Upper half of the dry housing in a pool robot. Datum: centre of its joint with the lid, z up.

- Lid: inside 112 x 78 mm, corners 14. Its fence, 1.3 mm thick and 3.5 high, stands round that opening; a 4 mm peg at (58, 41) clocks it. The gasket runs 3.3 mm outside the opening. Ten 2.9 mm screws: (±42, ±48.5), (±65.5, ±25), (±65.5, 0).
- Two motor caps: axis along y at z 37, seats at y ±49, 41 mm plugs with a 2 mm O-ring, 2.9 mm screws 60 apart.
- Button board: top face at z 60.6, 2.2 mm screws at (±12.5, -13), (±12.5, 30).
- Button at (0, -13): flange 22.6 mm, underside at z 69, top at z 70.9; pressed, it must stop 1 mm lower. Its rubber seal, 18.4 mm, is clamped between board and roof.
- Welded PC lens at (0, 23): flange 24 x 29.5 mm.
- Hood above: z 71.5.
- 25 kPa outside, no leaks. 50,000 a year.

Every opening here is a possible leak, so each gets a flat or round seat that comes straight from the mould. PC-ABS holds its size, is tough and welds to the PC lens.

It is a cup with 3.5 mm walls, open downward. A 4 mm flange, which reaches 13.5 mm out from the opening, gives the gasket a plain face with no seam across it and the ten screw bosses outside it. A step inside takes the lid's fence with 0.2 mm of play, so the halves can't shift on the gasket.

At each end a collar is bored to 44.2 mm. Round a 41 mm plug that leaves 1.6 mm for the 2 mm O-ring, a 20% squeeze. One slide per end forms the collar and its screw bosses.

The roof has a shallow recess for the lens, a seat for the button's seal and four bosses for the board. A low ring on top keeps the button in place until the hood is on. Outside ribs stiffen the two side walls.

The part in CadQuery (millimetres):

```python
"""Pod body, drawn where it sits in the robot: z counts from the pool floor, so the joint with the lid, the brief's z 0, is at z = 100."""

import math
import cadquery as cq

WALL = 3.5
HOOD_WALL = 3
RIB = 1.8
DRAFT = 1
PIN_DRAFT = 0.6
SMALL, SCREW = 2.2, 2.9  # thread-forming screws
PILOT = {SMALL: 1.75, SCREW: 2.3}
BOSS = {SMALL: 4.6, SCREW: 6}
WELD_RIDGE = 0.4  # energy director; a welded piece is drawn standing on it, before the horn melts it flat
PANEL_Z = 174.5
BUTTON_Y = -13
BUTTON_TRAVEL = 1
BUTTON_FLOAT = 0.6
BUTTON_FLANGE_D = 22.6
LENS = (20, 25.5, 9.9)
LENS_Y = 23
PUMP_Z = 137
CAP_D = 41
CAP_SEAT = 49
CAP_SCREWS = 60
RING_CORD = 2
POD = (112, 78, 14)
POD_SPLIT = 100
POD_TOP = 168
POD_FLANGE = 13.5
POD_FLANGE_T = 4
POD_SCREWS = [(sx * x, sy * y) for x, y in ((42, 48.5), (65.5, 25)) for sx in (1, -1) for sy in (1, -1)] + [(65.5, 0), (-65.5, 0)]
POD_RIBS = (-12.5, 12.5)
FENCE_T, FENCE_H, POD_PEG_D, POD_PEG_AT = 1.3, 3.5, 4, (58, 41)  # the lid's fence pilots it and keeps the wires off the gasket; one peg clocks it
BOARD_T = 1.6
KEY_BOARD_Z = 159
KEY_BOARD_SCREWS = [(x, y) for x in (-12.5, 12.5) for y in (BUTTON_Y, 30)]
BUTTON_SEAL_D = 18.4
ENDS = [cq.Location((0, 0, 0), (0, 0, 1), angle) for angle in (0, 180)]
FRONT_PUMP = cq.Location((0, 0, PUMP_Z), (1, 0, 0), 90)
PUMPS = [end * FRONT_PUMP for end in ENDS]


def grown(size, by):
    """A diameter, or a (width, length, corner radius), larger all round."""
    return (size[0] + 2 * by, size[1] + 2 * by, max(size[2] + by, 0.2) if size[2] else 0) if isinstance(size, tuple) else size + 2 * by


def outline(size, z):
    plane = cq.Workplane("XY", origin=(0, 0, z))
    if not isinstance(size, tuple):
        return plane.circle(size / 2).val()
    width, length, radius = size
    wire = plane.rect(width, length).val()
    return wire.fillet2D(radius, wire.Vertices()) if radius else wire


def prism(size, z0, z1, draft=DRAFT):
    """That outline at z0, narrowing by the draft on its way to z1."""
    end = grown(size, -abs(z1 - z0) * math.tan(math.radians(draft)))
    return cq.Solid.makeLoft([outline(size, z0), outline(end, z1)], True)


def placed(solid, places):
    return cq.Workplane("XY").pushPoints(places).eachpoint(lambda loc: solid.moved(loc))


def pad(size, z0, z1, places=((0, 0),), draft=DRAFT):
    """A drafted boss, rib, plate or pocket at each place."""
    return placed(prism(size, z0, z1, draft), places)


def bore(d, z0, z1, places=((0, 0),), lead=0.4, draft=0.0):
    """A hole from z0 to z1 with a lead-in at z0; with draft, d is its size half way."""
    taper = (abs(z1 - z0) - lead) / 2 * math.tan(math.radians(draft))
    profile = [
        (0, z0),
        (d / 2 + taper + lead, z0),
        (d / 2 + taper, z0 + math.copysign(lead, z1 - z0)),
        (d / 2 - taper, z1),
        (0, z1),
    ]
    hole = cq.Workplane("XZ").polyline(profile).close().revolve(360, (0, 0, 0), (0, 1, 0))
    return placed(hole.val(), places)


def pilot(screw, z0, z1, places=((0, 0),)):
    """The cored hole that a screw forms its thread in."""
    return bore(PILOT[screw], z0, z1, places, 0.3, PIN_DRAFT)


BUTTON_FLANGE = (POD_TOP + BUTTON_TRAVEL, PANEL_Z - HOOD_WALL - BUTTON_FLOAT)
LENS_SEAT, LENS_FLANGE = POD_TOP - 0.6, 2
KEY_BOARD_TOP = KEY_BOARD_Z + BOARD_T


def pod_cup(inset, end):
    """One half of the pod, from the split to its end at that height."""
    cup = cq.Workplane(obj=prism(grown(POD, WALL - inset), POD_SPLIT, end - inset))
    return cup.faces(">Z").edges().fillet(WALL + 1.5 - inset)


flange, ring_seat = grown(POD, POD_FLANGE), CAP_D + 1.6 * RING_CORD
cap_screws = [pump * cq.Location((x, 0, 0)) for pump in PUMPS for x in (-CAP_SCREWS / 2, CAP_SCREWS / 2)]

body = (
    pod_cup(0, POD_TOP)
    .union(pad(flange, POD_SPLIT, POD_SPLIT + POD_FLANGE_T))
    .union(pad((POD[0] + 2 * WALL + 8, RIB + 0.8, 0), POD_SPLIT + 1, POD_TOP - 8, [(0, y) for y in POD_RIBS], 0.5))
    .union(pad(BOSS[SCREW] + 0.4, POD_SPLIT + 1, POD_SPLIT + 12, POD_SCREWS))
    .union(pad(ring_seat + 4.6, CAP_SEAT, POD[1] / 2, PUMPS, -DRAFT))  # collars for the motor caps
    .union(pad(BOSS[SCREW] + 0.4, CAP_SEAT, POD[1] / 2, cap_screws, -DRAFT))
    .cut(pod_cup(WALL, POD_TOP))
)

body = (
    body.cut(pad(grown(POD, FENCE_T + 0.2), POD_SPLIT, POD_SPLIT + FENCE_H + 0.3))
    .cut(pad(grown(POD, FENCE_T + 0.7), POD_SPLIT, POD_SPLIT + 0.8, draft=45))
    .cut(pad(POD_PEG_D + 0.3, POD_SPLIT, POD_SPLIT + POD_FLANGE_T, [POD_PEG_AT], -PIN_DRAFT))
    .cut(pad(CAP_D + 0.5, CAP_SEAT, POD[1] / 2 - 3, PUMPS, 0.6))
    .cut(bore(ring_seat, CAP_SEAT, CAP_SEAT - 1.35 * RING_CORD, PUMPS))
    .cut(pilot(SCREW, CAP_SEAT, CAP_SEAT - 8.8, cap_screws))
    .cut(pilot(SCREW, POD_SPLIT, POD_SPLIT + 10, POD_SCREWS))
)

body = (
    body.union(pad(BOSS[SMALL], KEY_BOARD_TOP, POD_TOP - 1, KEY_BOARD_SCREWS, -DRAFT))
    .cut(pilot(SMALL, KEY_BOARD_TOP, KEY_BOARD_TOP + 5.6, KEY_BOARD_SCREWS))
    .union(pad(BUTTON_FLANGE_D + 4.4, POD_TOP, BUTTON_FLANGE[1], [(0, BUTTON_Y)]))  # it holds the button until the hood is on
    .cut(bore(BUTTON_FLANGE_D + 1, BUTTON_FLANGE[1], POD_TOP, [(0, BUTTON_Y)], 0.3))
    .union(pad(BUTTON_SEAL_D + 3.4, POD_TOP - 1, POD_TOP - WALL - 1.6, [(0, BUTTON_Y)]))  # seat for the button's seal
    .cut(bore(BUTTON_SEAL_D + 0.1, POD_TOP - WALL - 1.6, POD_TOP - WALL, [(0, BUTTON_Y)], 0.3))
    .cut(pad(12, POD_TOP, POD_TOP - WALL, [(0, BUTTON_Y)]))
    .cut(pad(grown(LENS, LENS_FLANGE + 0.15), POD_TOP, LENS_SEAT - WELD_RIDGE, [(0, LENS_Y)]))
    .cut(pad(grown(LENS, -3), POD_TOP, POD_TOP - WALL, [(0, LENS_Y)]))
)

result = body
```
